Six pivots on a demolition arm use the same pin; make that 1200 pins a year.

Each pin sits in a fork of two 15 mm plates, 144 mm over their outer faces, with 35 mm holes. Between the plates turns either a boss with two bronze bushes or a cylinder's eye. The bushes are 30 mm long and about 35.03 mm in bore, and the space between them reaches 22 mm either side of the fork's middle. The eye is 46 mm wide, and 48 mm hubs on both sides carry its bore to 112 or 113 mm.

The strongest cylinder pushes with 69 kN. The pin must not turn or hammer in the fork, because the plates are costly to re-bore. It has to be greased from outside while fitted, and drawn out at a depot with ordinary tools. Dust and water are constant.

At worst the hubs carry nothing and the eye loads only the middle 46 mm of the pin, while the fork holds it 64.5 mm either side. That gives 34.6 kN × 53 mm = 1.8 kN m, or about 440 MPa in a 35 mm pin. Structural steel would bend, so it is 42CrMo4, quenched and tempered to a yield point of at least 650 MPa, turned, ground to 34.94 mm and zinc-plated.

At each end the last 12 mm taper to 30 mm. A slit sleeve on this taper is driven up by a cap and an M12 bolt in the pin's end, and spreads until the pin is tight in the plate. The tip stops 0.8 mm inside the plate's face, so the cap presses on the sleeve and not on the pin. The two bolts are tightened in turn, a little at a time, so that the pin stays centred and this holds at both ends.

A plain head at one end would save a sleeve, a cap and a bolt. But there the pin would keep 0.06 mm of play in its plate, and up to 34.6 kN that changes sides would hammer that hole.

Grease enters through one of the bolts, which is drilled 4 mm through and takes an M6 nipple in its head, and goes on through a 6.8 mm drilling in the pin. Thread lock seals the bolt's thread. The fasteners' designer is asked for this bolt, an M12 x 25, and for two sleeves and two caps to each pin. The grease leaves by a 4 mm cross-hole 20 mm short of the middle. That lies between the bushes, and the middle, where bending is greatest, stays solid.

The model, in build123d:

```python
"""Long pin, along z: the fork's outer faces lie at z = 0, where the grease enters, and z = -144, and its middle at z = -72."""

import math
from build123d import *

PIN_D, PIN_PLAY = 35, 0.06
GREASEWAY_D, GREASE_OUTLET_D, GREASE_OUTLET_AT = 6.8, 4, 20  # the outlet lies so far before the middle of the pin
TAPER_D = 30
TAPER_L = 12
SLEEVE_PROUD = 0.8
FORK_Y, FORK_T = 57, 15  # inner face and thickness of a fork round a boss
END_TAP_DEPTH = 28
LONG_GRIP = 2 * (FORK_Y + FORK_T)


def outline(corners):
    """A face from corners (x, y) or (x, y, radius)."""
    points, runs = [Vector(*c[:2]) for c in corners], []
    for k, (p, corner) in enumerate(zip(points, corners)):
        if len(corner) < 3 or not corner[2]:
            runs.append([p])
            continue
        a, b = (points[k - 1] - p).normalized(), (points[(k + 1) % len(points)] - p).normalized()
        half, r = math.acos(a.dot(b)) / 2, corner[2]
        runs.append([p + a * (r / math.tan(half)), p + (a + b).normalized() * (r / math.sin(half) - r), p + b * (r / math.tan(half))])
    return joined(runs)


def joined(runs):
    edges = []
    for run, following in zip(runs, runs[1:] + runs[:1]):
        edges += [Edge.make_three_point_arc(*run)] if len(run) == 3 else []
        edges += [Edge.make_line(run[-1], following[0])] if (run[-1] - following[0]).length > 1e-6 else []
    face = Face(Wire(edges))
    return face if face.normal_at().Z > 0 else -face


def rounds(diameter, centres, start, end, plane=Plane.XY, mode=Mode.ADD):
    """Round bosses in the open part, from start to end along the plane's normal."""
    add([Solid.make_cylinder(diameter / 2, abs(end - start), Plane(plane.from_local_coords((*c, min(start, end))), plane.x_dir, plane.z_dir)) for c in centres], mode=mode)


def bores(diameter, centres, start, end, plane=Plane.XY):
    rounds(diameter, centres, start, end, plane, Mode.SUBTRACT)


def profile(corners):
    """Half section (radius, z) of a turned piece."""
    return Plane.XZ * outline(corners)


def end_tap(size, z, way, depth=END_TAP_DEPTH):
    """Half section of a tapped hole in a shaft's end, from the drill's point to the mouth."""
    return [(0, z + way * (depth + 0.3 * size)), (size / 2, z + way * depth), (size / 2, z)]


def taper(z, way):
    """Half section of a pin's end in a fork whose face lies at z, from the axis outward."""
    tip = z + way * SLEEVE_PROUD
    return [*end_tap(12, tip, way), (TAPER_D / 2, tip), ((PIN_D - PIN_PLAY) / 2, tip + way * TAPER_L)]


def greaseway(mouth, middle):
    """In the open pin: grease goes from the drilled bolt in its end to the room between the bushes."""
    outlet = middle + GREASE_OUTLET_AT
    revolve(profile([*end_tap(GREASEWAY_D, mouth, -1, mouth + 3 - outlet), (0, mouth)]), Axis.Z, mode=Mode.SUBTRACT)
    bores(GREASE_OUTLET_D, [(0, outlet)], 0, PIN_D, Plane.YZ)


grip = LONG_GRIP

with BuildPart() as part:
    revolve(profile([*taper(-grip, 1), *taper(0, -1)[::-1]]), Axis.Z)  # a sleeve at each end makes the pin tight in both plates
    greaseway(-SLEEVE_PROUD, -grip / 2)

result = part.part
```
